The outer half of a walking toy's left leg closes over a linkage and shares an ankle load of up to 80 N. All places are from the hip axis on the leg's seam (x forward, y up, z outward, mm). The inner half has 5 mm screw posts, 5 mm past the seam at (9.4, 28.5), (-20.2, -22.2) and (34, -13), flush at (1, -71), (-26, -102) and (29, -104); spring hooks of 1 mm wire hang on its 4.4 mm posts at (4.5, 41) and (-33, -24), which end at z 4 and must not lose them. Cranks and springs move up to z 12 within 25 mm of the hip and, behind it, out to 32 mm round a stud at (-24, 14) that swings 18° each way and the crank's stop below that; the springs on the posts stay below z 5. A link runs down from a pin at x 13 that sways between x 5 and 18; it bows forward and sweeps x 6 to 25 between the lower screw posts, out to z 2.5 and at its foot to z 6. A 4 mm ankle pin crosses at (0, -122), where the foot's cheek, of radius 17, stands at z 6.3. We need 50,000 a year.

The linkage needs a hollow cover that goes on after it and before the foot, so this is an open half shell, injection moulded in ABS with a 2.2 mm wall and pulled along z.

Six bosses meet the posts of the inner half. Three have their seats 5 mm up, where those posts pass the seam. Screw heads sink into wells from outside.

Nothing on the spring posts themselves holds the hooks. Two ribs, 1.2 mm thick, end 0.3 mm above the posts, less than the wire of a hook, and so keep the hooks on.

At the ankle the shell steps in to a flat cheek at z 6, which leaves 0.3 mm to the foot. A boss from seam to cheek gives the pin a bore of 4.4 mm at its tight end, next to the cheek. The lower end is open beside the cheek, for the link. The thigh also has a stepped band, and thigh and shin have panels sunk 0.5 mm, which leave 1.7 mm of wall.

The part in build123d (millimetres):

```python
"""Leg outer left. It is built with z outward from the seam and mirrored at the end: in the result x is forward, y up, and outward is -z."""

import math
from bisect import bisect
from functools import cache
from itertools import accumulate
from build123d import *

LEG_LENGTH = 122
HIP_SWING = 18
PLAY = 0.2
SKIRT = 1  # a lofted body runs so far past its parting
SMALL = dict(d=2.2, pilot=1.7, clear=2.5, well=4.8, post=5.0, boss=7.4, floor=1.6)  # tapping screw 2.2


def tan(angle):
    return math.tan(math.radians(angle))


def polar(radius, angle, centre=(0, 0)):
    return centre[0] + radius * math.cos(math.radians(angle)), centre[1] + radius * math.sin(math.radians(angle))


def turned(point, angle):
    return polar(math.hypot(*point), math.degrees(math.atan2(point[1], point[0])) + angle)


def rod(d, start, end, draft=0.0):
    """Round, d across at its start, narrowing toward its end by the draft."""
    way = Vector(end) - Vector(start)
    plane = Plane(start, z_dir=way)
    return Solid.make_cone(d / 2, d / 2 - way.length * tan(draft), way.length, plane) if draft else Solid.make_cylinder(d / 2, way.length, plane)


def peg(d, at, z0, z1, draft=0.6):
    return rod(d, (*at, z0), (*at, z1), draft)


def slab(x0, x1, y0, y1, z0, z1):
    return Solid.make_box(x1 - x0, y1 - y0, z1 - z0, Plane((x0, y0, z0)))


def rect(x0, x1, y0, y1, radius=0):
    return [(x0, y0, radius), (x1, y0, radius), (x1, y1, radius), (x0, y1, radius)]


def hexagon(flats, at=(0, 0)):
    return [polar(flats / math.sqrt(3), 60 * k, at) for k in range(6)]


def keyed(flats, angle=0):
    """A hexagon with one corner cut, so that it fits one way only."""
    first, *rest = hexagon(flats)
    side = (first[0] - flats / 2) * tan(60)
    return [turned(p, angle) for p in ((flats / 2, -side), (flats / 2, side), *rest)]


def lead_in(d, at, z, way, size=0.3):
    """The chamfer at the mouth of a hole of d that runs from z up (1) or down (-1)."""
    return peg(d + 2 * size + 0.2, at, z - 0.1 * way, z + (size + 0.1) * way, 45)


def nose(d, at, z, way, size=0.3):
    """What a chamfer takes from the end at z of a shaft of d that points up (1) or down (-1)."""
    return spun([(d / 2 - size - 0.1, z + 0.1 * way), (d / 2 + 1, z + 0.1 * way), (d / 2 + 1, z - (size + 1) * way)], Plane((*at, 0)))


def outline(points, z=0.0, inset=0.0):
    """A closed wire through corners (x, y) or (x, y, radius)."""
    spots = [Vector(p[0], p[1], z) for p in points]
    hand = math.copysign(1, sum(a.X * b.Y - b.X * a.Y for a, b in zip(spots, spots[1:] + spots[:1])))
    corners = []
    for k, spot in enumerate(spots):
        a, b = (spot - spots[k - 1]).normalized(), (spots[(k + 1) % len(spots)] - spot).normalized()
        spot += Vector(-a.Y - b.Y, a.X + b.X) * (hand * inset / (1 + a.dot(b)))
        radius = points[k][2] if len(points[k]) > 2 else 0
        radius = radius and max(radius - inset * hand * math.copysign(1, a.cross(b).Z), 0.1)
        half = math.acos(a.dot(b)) / 2
        corners.append((spot - a * radius * math.tan(half), spot + (b - a).normalized() * radius * (1 / math.cos(half) - 1), spot + b * radius * math.tan(half), radius))
    edges = []
    for this, following in zip(corners, corners[1:] + corners[:1]):
        edges += ([Edge.make_three_point_arc(*this[:3])] if this[3] else []) + [Edge.make_line(this[2], following[0])]
    return Wire(edges)


def prism(points, z0, z1, draft=0.0, at=Plane.XY):
    """The outline at z0, carried to z1 and narrowing by the draft."""
    if not draft:
        return at.location * Solid.extrude(Face(outline(points, z0)), (0, 0, z1 - z0))
    return at.location * Solid.make_loft([outline(points, z0), outline(points, z1, abs(z1 - z0) * tan(draft))], ruled=True)


def spun(points, at=Plane.XY, angle=360):
    """A profile (radius, z) turned about z."""
    return at.location * Solid.revolve(Face(Plane.XZ.location * outline(points)), angle, Axis.Z)


def stroke(start, end, w0, w1=None):
    """The outline of a strip from start to end."""
    way = math.degrees(math.atan2(end[1] - start[1], end[0] - start[0]))
    return [polar(w / 2, way + side, spot) for spot, w, side in ((start, w0, 90), (start, w0, -90), (end, w1 or w0, -90), (end, w1 or w0, 90))]


def arc_slot(radius, first, last, width, z0, z1, centre=(0, 0)):
    ends = [peg(width, polar(radius, angle, centre), z0, z1, 0) for angle in (first, last)]
    return spun(rect(radius - width / 2 + 0.02, radius + width / 2 - 0.02, z0, z1), Plane((*centre, 0), x_dir=(*polar(1, first), 0)), last - first).fuse(*ends)


def below(z=0, reach=400):
    return slab(-reach, reach, -reach, reach, z - 100, z)


def shell(skin, *rooms):
    """A moulding: its outer body less the room inside and beyond its parting."""
    with BuildPart() as moulding:
        add(skin)
        for room in rooms:
            add(room, mode=Mode.SUBTRACT)
    return moulding.part


def arch(x, y0, y1, top, n0, n1, base, apex, slope, full):
    """The section across X at x: y0 to y1 wide at its base, highest at the share apex of its width; n0, n1."""
    y, high, fine = y0 + (y1 - y0) * apex, top - base, []
    for k in range(401):
        cos, power = math.cos(k * math.pi / 400), n1 if k < 200 else n0
        rise = math.sin(k * math.pi / 400) ** (2 / power) if 0 < k < 400 else 0
        half = y1 - y if k < 200 else y - y0
        fine.append((x, y + (half - min(slope * high, 0.6 * half) * rise) * math.copysign(abs(cos) ** (2 / power), cos), base + high * rise))
    run = [0, *accumulate(math.dist(a, b) for a, b in zip(fine, fine[1:]))]
    spots = [(bisect(run, s := run[-1] * k / 14) - 1, s) for k in range(1, 14)]
    points = [fine[0], *(tuple(a + (b - a) * (s - run[i]) / (run[i + 1] - run[i]) for a, b in zip(fine[i], fine[i + 1])) for i, s in spots), fine[-1]]
    flat = min(high / (run[-1] / 14), 1)
    ways = [Vector(0, -slope - (1 - flat), way * flat).normalized() * (run[-1] / 14) for way in (1, -1)]
    curve = Edge.make_spline([Vector(p) for p in points], ways, parameters=list(range(15)), scale=False)
    return Wire([curve, curve.mirror(Plane.XY) if full else Edge.make_line(points[-1], points[0])])


def closing(row, depth):
    """Rows that close an end, round in plan, over that depth."""
    x, y0, y1, top, n0, n1, base = row
    y = (y0 + y1) / 2
    return [(x + depth * (1 - math.sqrt(1 - f * f)), y + (y0 - y) * f, y + (y1 - y) * f, base + (top - base) * (1 - 1.3 * (1 - f) ** 4), n0, n1, base) for f in (0.12, 0.2, 0.3, 0.4, 0.5, 0.6, 0.7, 0.8, 0.87, 0.93, 0.97, 0.99, 1)]


def even(rows, count=0):
    """Rows at even steps, on curves that pass through the given ones and never overshoot them."""
    steps = [math.hypot(b[0] - a[0], max(abs(v - u) for u, v in zip(a[1:4], b[1:4]))) for a, b in zip(rows, rows[1:])]
    rates = [[(v - u) / h for u, v in zip(a, b)] for a, b, h in zip(rows, rows[1:], steps)]
    slopes = [rates[0], *([2 * p * q / (p + q) if p * q > 0 else 0 for p, q in zip(a, b)] for a, b in zip(rates, rates[1:])), rates[-1]]
    out, count = [], count or min(2 * len(rows) - 2, 24)
    for i in range(count):
        s, k = i * sum(steps) / (count - 1), 0
        while k < len(steps) - 1 and s > steps[k]:
            s, k = s - steps[k], k + 1
        t, h = s / steps[k], steps[k]
        out.append(tuple((1 + 2 * t) * (1 - t) ** 2 * a + t * (1 - t) ** 2 * h * p + t * t * (3 - 2 * t) * b + t * t * (t - 1) * h * q for a, b, p, q in zip(rows[k], rows[k + 1], slopes[k], slopes[k + 1])))
    return out


def body(rows, wall=0.0, start=0, end=0, apex=0.5, full=False, ribs=0, at=Plane.XY):
    """A smooth half body along X through rows (x, y0, y1, top, n0, n1, base); with wall, the room inside it. start, end: the depths of round ends; ribs: how many would fill its whole length, though both ends stay smooth."""
    rows = [(*r[:6], 0 if full else (r[6] if len(r) > 6 else 0) - SKIRT - 0.5 * bool(wall)) for r in rows]
    if wall:
        near = [(rows[max(k - 1, 0)], rows[min(k + 1, len(rows) - 1)]) for k in range(len(rows))]
        rows = [(r[0], *(r[i] + sign * wall * math.hypot(1, (b[i] - a[i]) / (b[0] - a[0])) for i, sign in ((1, 1), (2, -1), (3, -1))), *r[4:]) for r, (a, b) in zip(rows, near)]
    for way, depth in ((1, start), (-1, end)):
        first, *rest = rows[::way]
        first = (first[0] + way * (wall if depth else -0.5 * bool(wall)), *first[1:])
        rows = ((closing(first, way * (depth - wall)) if depth else [first]) + rest)[::way]
    rows = even(rows, 2 * ribs + 1 if ribs else 0)
    if ribs:
        rows = [raised([r], *[-0.55 * (k % 2) * (4 < k < 2 * ribs - 6)] * 3)[0] for k, r in enumerate(rows)]
    near = [(rows[max(k - 1, 0)], rows[min(k + 1, len(rows) - 1)]) for k in range(len(rows))]
    steep = [min(math.hypot(1, max(abs(b[1] - a[1]), abs(b[2] - a[2])) / (b[0] - a[0])), 4) for a, b in near]
    return at.location * Solid.make_loft([arch(*r, apex, tan(1.5) * s, full) for r, s in zip(rows, steep)])


def raised(rows, y1=0, top=0, y0=0):
    """The same rows, grown at their edges."""
    return [(r[0], r[1] - y0, r[2] + y1, r[3] + top, *r[4:]) for r in rows]


def wells(spots, screw, seat=0, reach=50):
    """Recesses for screw heads."""
    return [peg(screw["well"], at, seat + screw["floor"], reach, -0.6) for at in spots]


def bosses(spots, d, seat=0, reach=50):
    return [peg(d, at, seat, reach, -0.6) for at in spots]


def clearances(spots, screw, seat=0):
    return [peg(screw["clear"], at, seat - 0.5, seat + screw["floor"], 0) for at in spots]


def pilot(screw, at, mouth, floor):
    return peg(screw["pilot"] + 0.06, at, mouth, floor)


HIP_BOSS = 14
HIP_PEG = (-24, 14)
HIP_PEG_D = 8
PEG_R, PEG_ANGLE = math.hypot(*HIP_PEG), math.degrees(math.atan2(*HIP_PEG[::-1]))
DOWN = Plane((0, 0, 0), x_dir=(0, -1, 0), z_dir=(0, 0, 1))
LEG = [(-55, -51, 55, 27, 4.5), (12, -50, 54, 28, 4.5), (28, -41, 50, 26, 5), (43, -25, 45, 22, 7), (62, -17, 39, 16, 13.5), (85, -21, 35, 13, 24), (100, -27, 35, 12, 25), (114, -28, 36, 11, 25)]  # down, rear, front, outer and inner height
LEG_END, THIGH_R = 112, 55
BAND_CENTRE, BAND = (0, -32), [(52, 34), (56, 21), (61, 14.5), (95, 9), (95, 34)]  # the stepped band round the top of the thigh
BAND_PATCHES = [(22, 40), (50, 73), (84, 107), (118, 140), (152, 172)]
THIGH_PANEL = [(-16, 0, 14), (2, 20, 9), (51, 7, 2), (42, -40, 40), (32, -92, 0.6), (14, -45, 40), (-12, -20, 14)]
SHIN_PANEL = [(-34, -41), (-3, -39, 5), (1, -56, 25), (-6, -82, 10), (-19, -89, 3), (-34, -70)]
HEEL, KNEE_CAP = (-26, -102), (29, -104)
HIP_POSTS, HIP_POST, HIP_POST_TOP = [polar(41, PEG_ANGLE + way * 66) for way in (-1, 1)], 4.4, 4  # hold the springs, and a rib of the outer shell keeps each hook on
THIGH_SCREWS = [polar(30, PEG_ANGLE + way * 78) for way in (-1, 1)]
LEG_SCREWS = {THIGH_SCREWS[0]: 3, THIGH_SCREWS[1]: 3, (34, -13): 2.5, (1, -71): 14, HEEL: 14, KNEE_CAP: 14}  # place: depth of the pilot
SCREW_SEAT = {THIGH_SCREWS[0]: 5, THIGH_SCREWS[1]: 5, (34, -13): 5}  # these posts rise past the seam
ANKLE = (0, -LEG_LENGTH)
ANKLE_PIN = 4
EAR_R = 17
CHEEK = {True: 6, False: 21.5}  # outer and inner face of the ankle, from the seam
SPIGOT, SPIGOT_KEY, SPIGOT_IN, CRANK_HUB = 7.5, 120, 12.5, 9.7  # for the inner half only: the hexagon that drives it, its cut corner, how far its boss reaches in, the bearing of the crank


def leg_rows(outer):
    return [(x, rear, front, out, 2.7, 2.2) if outer else (x, rear, front, inner, 4, 4) for x, rear, front, out, inner in LEG]


def leg_body(outer, wall=0.0):
    return body(leg_rows(outer), wall, start=THIGH_R, apex=0.45, at=DOWN)


def band(sunk=0.0, wider=0.0):
    return spun([(r - wider, z - sunk) for r, z in BAND[:3]] + [(BAND[3][0], BAND[3][1] - sunk), BAND[4]], Plane((*BAND_CENTRE, 0)), 180)


def ankle_cheek(z0, z1):
    return prism([(-10, -LEG_LENGTH + 14), (-10, -LEG_LENGTH - 10, 9.9), (10, -LEG_LENGTH - 10, 9.9), (10, -LEG_LENGTH + 14)], z0, z1, 1)


@cache
def leg_skin(outer):
    cheek = CHEEK[outer]
    with BuildPart() as skin:
        add(leg_body(outer))
        add(spun([(0, -1), (11, -1), (10.5, 9 if outer else 19, 4), (0, 9.5 if outer else 19.5)], Plane((*HEEL, 0))))
        add(spun([(0, -1), (7.8, -1), (7.4, 9 if outer else 19, 3), (0, 9.5 if outer else 19.5)], Plane((*KNEE_CAP, 0))))
        if outer:
            add(band(), mode=Mode.SUBTRACT)
            for first, last in BAND_PATCHES:
                add(prism([(*polar(r, a, (2, 0)), 1) for r, a in ((34, first + 3), (47, first), (47, last), (34, last - 3))], 0, 30, -1) & band(0.6), mode=Mode.SUBTRACT)
            add([prism(panel, 4, 32) - leg_body(outer, 0.5) for panel in (THIGH_PANEL, SHIN_PANEL)], mode=Mode.SUBTRACT)
            add([wells([at], SMALL, SCREW_SEAT.get(at, 0))[0] for at in LEG_SCREWS], mode=Mode.SUBTRACT)
        else:
            add(peg(HIP_BOSS + 0.1, (0, 0), 2, SPIGOT_IN) - nose(HIP_BOSS - 0.12, (0, 0), SPIGOT_IN, 1, 0.5))
            add([prism(keyed(SPIGOT, SPIGOT_KEY), SPIGOT_IN, 0, 0.6), lead_in(SPIGOT, (0, 0), SPIGOT_IN, -1, 0.8)], mode=Mode.SUBTRACT)
            add(spun([(0, 15), (11, 15), (10, 27, 2.5), (0, 28.5)], Plane((2, -92, 0))))  # round boss on the inside of the shin
            add([peg(7, at, -seat - 1, 0.5, 0) for at, seat in (SCREW_SEAT | dict.fromkeys(HIP_POSTS, HIP_POST_TOP)).items()])
        add(peg(2 * EAR_R + 3, ANKLE, cheek, 40, -3), mode=Mode.SUBTRACT)
        add(ankle_cheek(-1, cheek))
    return skin.part


@cache
def leg_room(outer):
    cheek = CHEEK[outer]
    with BuildPart() as room:
        add(leg_body(outer, 2.2 if outer else 2))
        add([peg(17, HEEL, -1.5, 7 if outer else 17, 2), peg(10.8, KNEE_CAP, -1.5, 7 if outer else 17, 2)])
        if outer:
            add(band(2.4, 2), mode=Mode.SUBTRACT)
        else:
            add(peg(16.4, (2, -92), 10, 26, 4))
        add(prism(rect(-60, 60, -160, -LEG_END), -1.5, 40, 0.6))
        add(prism(rect(-9.9, 9.9, -140, -105), -1.5, cheek - 2.2, 0.6))
        add(peg(2 * EAR_R + 7, ANKLE, cheek - 2.2, 41, -3) - prism(rect(-60, 60, -160, -LEG_END), -1.5, 42, 0.6), mode=Mode.SUBTRACT)
        add(ankle_cheek(cheek - 2.2, 42), mode=Mode.SUBTRACT)
        add(bosses([ANKLE], 8.6, -0.5) + bosses([(0, 0)] * (not outer), CRANK_HUB + 4, -0.5), mode=Mode.SUBTRACT)
        add([bosses([at], SMALL["boss"], SCREW_SEAT.get(at, -0.5))[0] for at in LEG_SCREWS] if outer else bosses(LEG_SCREWS, SMALL["post"], -0.5), mode=Mode.SUBTRACT)
        add(below())
        add(peg(ANKLE_PIN + 2 * PLAY + 0.15, ANKLE, -1, cheek))
        if outer:
            add([clearances([at], SMALL, SCREW_SEAT.get(at, 0))[0] for at in LEG_SCREWS])
            add([prism(stroke(polar(-3, PEG_ANGLE, at), polar(3, PEG_ANGLE, at), 1.2), HIP_POST_TOP + 0.3, 30, -0.6) for at in HIP_POSTS], mode=Mode.SUBTRACT)
        else:
            add([peg(SMALL["post"], at, -seat, 0.4) for at, seat in SCREW_SEAT.items()], mode=Mode.SUBTRACT)
            add([pilot(SMALL, at, -SCREW_SEAT.get(at, 0) - 1, depth) for at, depth in LEG_SCREWS.items()])
            add(bosses(HIP_POSTS, HIP_POST, -HIP_POST_TOP), mode=Mode.SUBTRACT)
            add([peg(1.8, at, -HIP_POST_TOP - 1, 1.2) for at in HIP_POSTS])
            add(arc_slot(PEG_R, PEG_ANGLE - HIP_SWING, PEG_ANGLE + HIP_SWING, HIP_PEG_D + 0.55, 0, 4.6))
            add([peg(CRANK_HUB + 0.02, (0, 0), -0.5, 2.4), lead_in(CRANK_HUB, (0, 0), 0, 1)])
    return room.part


@cache
def make_leg_outer_right():
    return shell(leg_skin(True), leg_room(True))


shape = make_leg_outer_right()
plane = Plane.XY

with BuildPart() as other:
    add(shape.mirror(plane))

result = other.part
```
